Gloved fingers set temperature and speed on a laboratory stirrer with two of these, 62 mm apart, by turning and pressing. The shaft is 6 mm across with a flat 1.5 mm deep over its last 7 mm, and ends 9.5 mm above the panel; its threaded bush ends at 1.5 mm. Turning takes 15 N mm a click, and pressing takes 5 N over 0.5 mm. A fixed collar, 29.6 mm outside and 26.8 inside at its top, stands round the shaft up to 4.7 mm and must never be touched. Plan for 30,000 a year.

For gloves I want width more than height. At 30 mm across, a click of 15 N mm takes only 1 N at the rim, and 32 mm stays free between neighbours. The body is 5.5 mm high, a shallow cap with 2 mm walls.

Its ceiling rests on the shaft's end at 9.5 mm, so the rim hangs at 6 mm. That is 1.3 mm over the collar, and 0.8 mm when pressed.

The hub is 8.2 mm across and 5.5 mm long, so it reaches 2 mm below the rim, inside the collar. It stays 2 mm off the bush when pressed. The bore is 5.9 mm with a flat, a light press on the 6 mm shaft. A 1 mm slit makes two jaws, which a bought spring ring closes, so the grip doesn't depend on plastic staying tight.

Injection-moulded ABS gives the coloured finish; the walls draft by 1.5° and the top edge is rounded.

CAD program (build123d, mm):

```python
"""Knob. Its rim stands on z = 0."""

from math import radians, tan
from build123d import *

DRAFT = 1.5
KNOB_D = 30
KNOB_H = 5.5
KNOB_WALL = 2
SHAFT_D = 6
SHAFT_FLAT = 1.5
KNOB_HUB_D = 8.2
KNOB_HUB_L = 5.5


def taper(d, h, draft=DRAFT):
    """A boss or pin, d across at z = 0, that widens toward z = h."""
    with BuildPart() as part:
        with BuildSketch(Plane.XZ):
            Polygon((0, 0), (d / 2, 0), (d / 2 + abs(h) * tan(radians(draft)), h), (0, h), align=None)
        revolve(axis=Axis.Z)
    return part.part


def flatted(d, flat):
    with BuildSketch() as sketch:
        Circle(d / 2)
        with Locations((0, d - flat)):
            Rectangle(d, d, mode=Mode.SUBTRACT)
    return sketch.sketch


ceiling = KNOB_H - KNOB_WALL
with BuildPart() as knob:
    add(taper(KNOB_D, KNOB_H, -DRAFT))
    fillet(knob.edges().sort_by(Axis.Z)[-1], 0.6)
    add(taper(KNOB_D - 2 * KNOB_WALL, ceiling, -DRAFT), mode=Mode.SUBTRACT)
    with BuildSketch(Plane.XY.offset(ceiling - KNOB_HUB_L)):
        add(flatted(KNOB_HUB_D, SHAFT_FLAT))  # hub
    extrude(amount=KNOB_HUB_L + 0.5, taper=-0.7)
    fillet(knob.faces().filter_by(Plane.XY).sort_by(Axis.Z)[-2].edges(), 0.4)
    with BuildSketch(Plane.XY.offset(ceiling)):
        add(flatted(SHAFT_D - 0.1, SHAFT_FLAT))
    extrude(amount=-KNOB_HUB_L, mode=Mode.SUBTRACT)
    with BuildSketch(Plane.XY.offset(ceiling - 0.5)):  # slit into two jaws, which a spring ring closes on the shaft
        Rectangle(KNOB_HUB_D + 1, 1)
    extrude(amount=-KNOB_HUB_L, taper=-2, mode=Mode.SUBTRACT)

result = knob.part
```
